Please design the rib that closes the inner end of a drone's outer wing panel. Its face is exposed at the joint. Datum: leading edge, underside; millimetres aft, then up.

Outer section: (269.3, 0), (23.7, 0) R100, (-5.1, 6.0) R4.5, (9.2, 18.9) R15, (27.8, 23.2) R150, (51.2, 25.8) R130, (107.4, 25.8) R460, (188.4, 17.3) R620; trailing edge at 264. Skins are 0.5 thick.

Passing through:
- spar caps 12 x 4 inside each skin, centred at 72
- a 3 mm web between them, rear face at 73.5; it ends flush with the exposed face, and its last 3 mm are cut away from above to half its height
- a 16 mm sleeve at (91, 14.5)
- a 4 mm incidence pin at (190, 7.5)
- a 16 x 8 plug at (137, 12)

In a landing the sleeve pushes with about 600 N, shared with a 6 mm doubler bonded alongside. We need 80 a year.

Everything here is a flat outline with holes, so it is laser-cut from 3 mm birch plywood. Varnish protects the exposed face.

The outline lies 0.6 inside the outer surface: 0.5 for the skin and 0.1 for glue. It stops 4 ahead of the trailing edge, where the section gets too thin to be useful. The nose stays whole, and I cut no lightening holes, because this rib closes the panel.

The caps run through notches 12.2 wide. A 3.1 slot from below, up to half height, laps over the step at the web's end. That step is open toward the joint, so it does not lock the rib: hold the rib square against the step's shoulder until the glue sets.

The sleeve's hole is 16.15, which leaves about 2.5 mm of wood above it. That is thin for 600 N, and the doubler is there to share it. The pin's hole is 4.15, close enough to set the incidence, and the plug's opening is 16.15 x 8.15.

The part in build123d (millimetres):

```python
"""Root rib. x runs forward from the leading edge, so places aft of it are negative; z runs up from the underside, and y = 0 is the middle of the plywood."""

import math
from functools import cache
from build123d import *

GLUE = 0.05
SKIN = 0.5
PLY = 3
NOSE_R = 4.5  # of every leading edge, round its dowel
HALF_SPAN, JOINT_Y, JOINT_GAP = 1500, 585, 0.2
ROOT_CHORD, TIP_CHORD, TIP_SWEEP, TIP_RISE = 264, 185, 22, 24
WING_FOIL = [(1, 0, 0), (0.105, 0, 100), (0, 0.022, NOSE_R), (0.052, 0.069, 15),
             (0.12, 0.0845, 150), (0.205, 0.094, 130), (0.41, 0.094, 460), (0.705, 0.063, 620)]  # aft, up (in chords), blend radius
FOIL_NOSE, FOIL_TAIL = 5.1, 5.3  # the foil's sharp corners lie this far beyond the two edges
SPAR_X = -72
OUTER_CAP = (12, 4)
CENTRE_RIB_YS = (46.5, 176.5, 306.5, 436.5)
RIB_HOLES, RIB_MARGIN, RIB_TAIL = (0.2, 0.52, 0.61), 4, 12  # in chords from the nose
STRINGER, BAY_SHARES = (2, 4), (0.475, 0.56)  # these two lower ones stop at the bays
STRINGER_SHARES = [(0.155, 0.39, *BAY_SHARES, 0.655, last) for last in (0.8, 0.77)]  # lower and upper, in chords from the nose
STRINGER_LS = {"Centre stringer": 536, "Outer stringer": 648, "Long bay stringer": 309, "Short bay stringer": 164}
STRINGER_STARTS = ((45.5, 45.5, 272.5), (588.5, 974.5, 601))  # in the centre and the outer panel: whole, short and long
TENON_H = 10
SLEEVE_X = -91
SLEEVE_Z = 14.5
SLEEVE_D = 16
PIN_X = -190
PIN_Z = 7.5
PIN_D = 4
PLUG_X, PLUG_Z, WING_PLUG = -137, 12, (16, 8, 10)
AILERON_Y = 965
AILERON_L = 530
AILERON_CHORD = 30
HINGE_SPAR = 6
DOWEL_D = 2 * (NOSE_R - SKIN) - 2 * GLUE
PANEL_L = HALF_SPAN - JOINT_Y
ROOT_Y = JOINT_Y + JOINT_GAP
ALL = (-2000, 2000)
CUT = Mode.SUBTRACT


def about(middle, size):
    return middle - size / 2, middle + size / 2


def notch(xs, ys, mode=CUT):
    """A rectangle between limits, in a sketch."""
    with Locations((sum(xs) / 2, sum(ys) / 2)):
        Rectangle(abs(xs[1] - xs[0]), abs(ys[1] - ys[0]), mode=mode)


def circles(diameter, *centres):
    with Locations(*centres):
        Circle(diameter / 2, mode=CUT)


def profile_of(form, plane):
    """The section of a body, in the coordinates of the plane that cuts it."""
    return plane.to_local_coords(form.intersect(plane).faces()[0])


def limits(face, x):
    """How low and how high a section reaches at x."""
    box = face.intersect(Edge.make_line((x, -500), (x, 500))).edges()[0].bounding_box()
    return box.min.Y, box.max.Y


def blended(root, tip, radii, inset):
    """The tapering body between two foils, with its long edges blended, and shrunk by inset."""
    with BuildPart() as form:
        ConvexPolyhedron([*root, *tip])
        for a, b, radius in zip(root, tip, radii):
            if radius:
                fillet(form.edges().sort_by_distance((a + b) / 2)[0], radius)
        if inset:
            offset(amount=-inset, kind=Kind.INTERSECTION)
    return form.part


def panel_share(y):
    return (y - JOINT_Y) / PANEL_L


def chord_at(y):
    return ROOT_CHORD + (TIP_CHORD - ROOT_CHORD) * panel_share(y)


def trailing_point(y):
    return Vector(-TIP_SWEEP * panel_share(y) - chord_at(y), y, TIP_RISE * panel_share(y))


def wing_foil(y, station):
    """At y, the corners of the foil that the outer panel has at that station."""
    edge, length = trailing_point(station), chord_at(station) + FOIL_NOSE + FOIL_TAIL
    return [Vector(edge.X - FOIL_TAIL + (1 - aft) * length, y, edge.Z + up * length) for aft, up, radius in WING_FOIL]


@cache
def outer_form(inset=0):
    return blended(*(wing_foil(y, y) for y in (JOINT_Y - 9, HALF_SPAN + 9)), [row[2] for row in WING_FOIL], inset)


def spar_line(y):
    """The inner faces of the lower and the upper skin at the spar."""
    edge = trailing_point(y)
    return edge.Z + SKIN, edge.Z + max(row[1] for row in WING_FOIL) * (chord_at(y) + FOIL_NOSE + FOIL_TAIL) - SKIN


def web_line(y, cap):
    low, high = spar_line(y)
    return low + cap[1] + 2 * GLUE, high - cap[1] - 2 * GLUE


WEB_BACK = SPAR_X - PLY / 2  # the rear faces of all three webs are in line


@cache
def wing_section(station):
    """What fits between the skins; the centre panel has the section of the joint throughout."""
    return profile_of(outer_form(SKIN + 2 * GLUE), Plane.XZ.offset(-max(station, JOINT_Y)))


def stringer_runs(panel):
    """The stringers of the centre (0) or the outer (1) panel's left side, the lower ones first: name, skin, share of the chord, and both ends."""
    whole, short, long = STRINGER_STARTS[panel]
    kinds = {False: [(list(STRINGER_LS)[panel], whole)], True: [("Short bay stringer", short), ("Long bay stringer", long)]}
    return [(name, skin, share, (start, start + STRINGER_LS[name])) for skin in (0, 1) for share in STRINGER_SHARES[skin]
            for name, start in kinds[not skin and share in BAY_SHARES]]


@cache
def stringer_seat(station, skin, share):
    """In a section, where a stringer lies on the lower (0) or the upper (1) skin; its y points into the wing."""
    station = max(station, JOINT_Y)
    x = trailing_point(station).X + (1 - share) * chord_at(station)
    behind, here, ahead = (limits(wing_section(station), x + step)[skin] for step in (-1, 0, 1))
    return Location((x, here), math.degrees(math.atan2(ahead - behind, 2)) + 180 * skin)


def stringer_notches(station, panel, play=0):
    for name, skin, share, ends in stringer_runs(panel):
        if ends[0] < station < ends[1]:
            with Locations(stringer_seat(station, skin, share)):
                notch(about(0, STRINGER[0] + 6 * GLUE + play), (-1, STRINGER[1] + 2 * GLUE + play))


station = ROOT_Y + PLY / 2
cap = OUTER_CAP
web = PLY
end = True
sleeve = True
pin_play = 0.15
tip = False

outline = wing_section(station)
low, high = web_line(station, cap)
nose, chord = trailing_point(station).X + chord_at(station), chord_at(station)
in_aileron = abs(station - AILERON_Y) < AILERON_L / 2
with BuildPart() as rib:
    with BuildSketch(Plane.XZ):
        add(outline)
        notch((nose - chord + (AILERON_CHORD + HINGE_SPAR + 0.8 if in_aileron else 4 if end else RIB_TAIL), -500), ALL)
        if tip:
            notch(about(SPAR_X, PLY + 2 * GLUE), about((low + high) / 2, TENON_H + 4 * GLUE))
        else:
            notch(about(SPAR_X, cap[0] + 4 * GLUE), (-50, low + GLUE))
            notch(about(SPAR_X, cap[0] + 4 * GLUE), (high - GLUE, 90))
            notch((WEB_BACK - GLUE, WEB_BACK + web + GLUE), (-50, (low + high) / 2 + GLUE))
        if sleeve:
            circles(SLEEVE_D + 3 * GLUE, (SLEEVE_X, SLEEVE_Z))
        if pin_play:
            circles(PIN_D + pin_play, (PIN_X, PIN_Z))
            notch(about(PLUG_X, WING_PLUG[0] + 3 * GLUE), about(PLUG_Z, WING_PLUG[1] + 3 * GLUE))
        if not end:
            notch((nose - NOSE_R - DOWEL_D / 2 - 0.2, 500), ALL)
            stringer_notches(*((station, 1) if station > JOINT_Y else (CENTRE_RIB_YS[0], 0)))
            for share in RIB_HOLES:
                floor, roof = limits(outline, nose - share * chord)
                circles(math.floor(roof - floor - 2 * RIB_MARGIN), (nose - share * chord, (floor + roof) / 2))
    extrude(amount=PLY / 2, both=True)

result = rib.part
```
